In an underwater lamp, a screwed bezel holds the front glass. Turned straight on the glass it would grind it, so we want a loose piece between them. Datum is the glass's outer face. The glass is 62 mm across, and the lamp body round it ends level with it, out to 72 mm. The bezel is anodised aluminium. Inside, it is 68 mm wide up to a shoulder 3 mm above the glass; from there to its front, at 6 mm, the opening is 63 mm. The shoulder does the pressing. Light comes from within 21 mm of the axis, 10 mm below the glass's face, and must spread freely to 30°. The sea presses the glass inward, so you only hold it in air. Your part is wet and in sight. 80 a year.

It shares the sea with an aluminium bezel, so I turn it from aluminium too, 6061; no second metal, so no galvanic cell between the two. Left bare it would still pit, and corrode in the crevices under the flange and round the rim. So it must be clear anodised, 25 µm and sealed, before it goes to sea. It stays silvery, and the layer adds only about 0.013 mm a side where the rim has 0.15 mm of play.

The flange is 3 mm thick and 67.6 mm across. It lies on glass and body together, and the bezel's shoulder is to turn on it instead of on the glass. Nothing keys the ring, though, and the glass grips it at a radius of about 29 mm where the shoulder drives it at 32.5 mm: dry, it can turn with the bezel and grind the glass itself. So the shoulder must get a smear of silicone grease before the bezel goes on, and the ring's underside stays dry. Above it a rim of 62.7 mm fills the bezel's opening and stops 0.5 mm short of the front, so a knock lands on the bezel.

The light sets the bore. A ray from 21 mm radius at 30° has come out to about 27.4 mm at 1 mm above the glass. So the bore starts at 55 mm, stays straight for 1 mm and then flares to 61 mm over 4.5 mm. That is 34° from the axis, clear of the beam.

The model, in CadQuery:

```python
"""Lamp ring. z points outward from the bezel's front, so the glass's outer face, the brief's datum, lies at z = -6."""

import cadquery as cq

GLASS_Z = (-16, -6)
LAMP_RING_Z = -3  # the bezel presses a bright ring on the glass
LAMP_RING_OUT = [(67.6, GLASS_Z[1]), (67.6, LAMP_RING_Z), (62.7, LAMP_RING_Z), (62.7, -0.5)]
LAMP_RING_IN = [(55, GLASS_Z[1]), (55, -5), (61, -0.5)]
LAMP_RING_CHAMFER = 0.3


def turned(out, bore):
    """A turned piece about Z, from the (diameter, z) outlines of its outside and its bore."""
    half_section = [(d / 2, z) for d, z in out + bore[::-1]]
    return cq.Workplane("XZ").polyline(half_section).close().revolve(360, (0, 0), (0, 1))


result = (
    turned(LAMP_RING_OUT, LAMP_RING_IN)
    .edges("%CIRCLE")
    .edges(cq.selectors.RadiusNthSelector(-1))
    .chamfer(LAMP_RING_CHAMFER)
)
```
